Between neighbouring cells of an air-cooled fuel cell stack, something must keep hydrogen and cooling air apart and pass 55.5 A from cell to cell.

Measure from the cell's centre. On one side lies the membrane assembly, 228 by 42 mm, with a recess 196 by 36 mm and 0.3 mm deep for the hydrogen, which comes and goes by 5 mm ports at x ±104. Two ways in the assembly, each 1.5 mm wide, join each port to the recess. The membrane must be pressed over the recess while gas still flows along it. On the other side lies a folded metal fin, 196 by 42 mm, its folds running across the cell and touching every other 2 mm. Beyond each end of the fin lies a rubber seal, which leads the hydrogen through to the next cell's port. Four insulating sleeves, 6 mm in diameter, at x ±104, y ±24.1, are there to line the layers up within 0.1 mm. Two more, at x 0, y ±24.1, stand 0.1 mm off the cell's long edges.

The stack is clamped at 0.8 MPa, hydrogen is at 0.6 bar, and the cell is warm, wet and acidic. Keep it thin and light: 75 go in one stack, 900 a year.

One unbroken foil does both jobs. I stamp it from 0.1 mm titanium grade 2, which doesn't corrode in the cell, from strip with a conductive carbon coat. Nine hundred a year pay for the tool.

Eleven ribs are embossed 0.3 mm deep, the depth of the recess, so their flat tops press the membrane while the rim seals. Each top is 184 by 1.5 mm at 3 mm pitch, which leaves 1.5 mm channels between them. The sides slope at 45 degrees. With sharp corners they would stretch by 41 %, and titanium grade 2 tears from about 20 %, so the corners at top and foot of each rib have an inside radius of 0.3 mm: a side runs 0.68 mm over a width of 0.59 mm, which is 16 %. The ribs end about 6 mm short of the recess at each end, where the gas spreads to all channels.

They run lengthwise and the fin's folds run across, so every fold bridges the dents. The fin bears on the 0.32 mm flats between them by its upright walls, which are 0.08 mm thick and stand every 2 mm: 0.8 x 3 x 2 / (0.32 x 0.08) = 188 MPa, and its aluminium yields at about 145 MPa. So the flats sink in, but by less than 0.01 mm: at that depth the rounded corners beside them bear too, and a width of 0.5 mm takes 0.8 x 3 x 2 / (0.5 x 0.08) = 120 MPa. Between folds, 0.6 bar on a 2 mm span bends the foil with 0.06 x 2² / (2 x 0.1²) = 12 MPa.

The clamp bends it far more, since nothing backs the rib tops. They take 0.8 x 3 / 1.5 = 1.6 MPa, which makes 1.6 x 1.5² / (2 x 0.1²) = 180 MPa, and grade 2 yields at 275 MPa. Eight ribs with 2 mm tops at 4 mm pitch would see 320 MPa, and bow into the dents.

Forked ears with 6.2 mm notches straddle the sleeves and give the 0.1 mm. Each plate is tested for flatness and leaks.

The part in CadQuery (millimetres):

```python
"""Separator plate. One unbroken foil parts hydrogen from cooling air. Its embossed ribs press the membrane, and the gas runs between them.
Titanium does not corrode in the cell; the strip is bought with a conductive carbon coat. Each plate is tested for flatness and, with helium, for leaks."""

import cadquery as cq

CELL_L = 228
CELL_H = 42
SEPARATOR_T = 0.1
ANODE_DEPTH = 0.3
RIB, RIB_COUNT, RIB_PITCH = (184, 1.5), 11, 3  # the flat top of a rib; the clamp would bow a 2 mm top into its dent
RIB_R, RIB_FOOT = 0.3, 2.8  # inside radius at top and foot of a rib, since the foil tears at sharp corners; width of the strip drawn with each rib
LAYER_EAR = 11.4
GAS_X, GAS_D = 104, 5
TIE_HOLE = 6.2
TIE_Z = (CELL_H + TIE_HOLE) / 2
TIE_RODS = [(x, s * TIE_Z) for x in (-GAS_X, 0, GAS_X) for s in (-1, 1)]
GAS_HOLES = [(-GAS_X, 0), (GAS_X, 0)]


def layer_outline():
    """A layer of the stack: a forked ear at each corner straddles a rod sleeve."""
    return (
        cq.Sketch()
        .rect(CELL_L, CELL_H)
        .push(GAS_HOLES)
        .rect(LAYER_EAR, 2 * TIE_Z)
        .reset()
        .push([(x, y) for x, y in TIE_RODS if x])
        .circle(TIE_HOLE / 2, mode="s")
        .reset()
        .clean()
    )


RIB_RUN = RIB[0] - RIB[1]  # between the middles of a rib's round ends
BEND_IN, BEND_OUT = RIB_R, RIB_R + SEPARATOR_T  # radii of the foil's two faces in a bend
BEND_REACH = 2 ** 0.5 - 1  # a corner of 45 degrees is rounded over so many radii to each side
TOP_IN, TOP_OUT = (RIB[1] / 2 + r * BEND_REACH for r in (BEND_IN, BEND_OUT))
RIB_CORNERS = [(TOP_OUT, -ANODE_DEPTH, BEND_OUT), (TOP_OUT + ANODE_DEPTH, 0, BEND_IN),
               (TOP_IN + ANODE_DEPTH, SEPARATOR_T, BEND_OUT), (TOP_IN, SEPARATOR_T - ANODE_DEPTH, BEND_IN)]  # y, z and radius
RIB_POINTS = [(y, z) for y, z, _ in RIB_CORNERS]

# One flank and one round end of a rib; turned half round, it makes the other half
section = cq.Sketch().polygon([
    (0, -ANODE_DEPTH), *RIB_POINTS[:2], (RIB_FOOT / 2, 0), (RIB_FOOT / 2, SEPARATOR_T),
    *RIB_POINTS[2:], (0, SEPARATOR_T - ANODE_DEPTH), (0, -ANODE_DEPTH),
])
for y, z, r in RIB_CORNERS:
    section = section.reset().vertices(cq.NearestToPointSelector((y, z, 0))).fillet(r)
section = section.reset()

profile = cq.Workplane("YZ", origin=(-RIB_RUN / 2, 0, 0)).placeSketch(section)
half_rib = profile.extrude(RIB_RUN).union(profile.revolve(180, (0, 0), (0, 1)))
rib = half_rib.union(half_rib.rotate((0, 0, 0), (0, 0, 1), 180))
ribs = cq.Workplane("XY").rarray(1, RIB_PITCH, 1, RIB_COUNT).eachpoint(rib.val())

result = (
    cq.Workplane("XY")
    .placeSketch(layer_outline())
    .extrude(SEPARATOR_T)
    .rarray(1, RIB_PITCH, 1, RIB_COUNT)
    .slot2D(RIB_RUN + RIB_FOOT, RIB_FOOT)
    .cutBlind(SEPARATOR_T)
    .pushPoints(GAS_HOLES)
    .circle(GAS_D / 2)
    .cutBlind(SEPARATOR_T)
    .union(ribs)
)
```
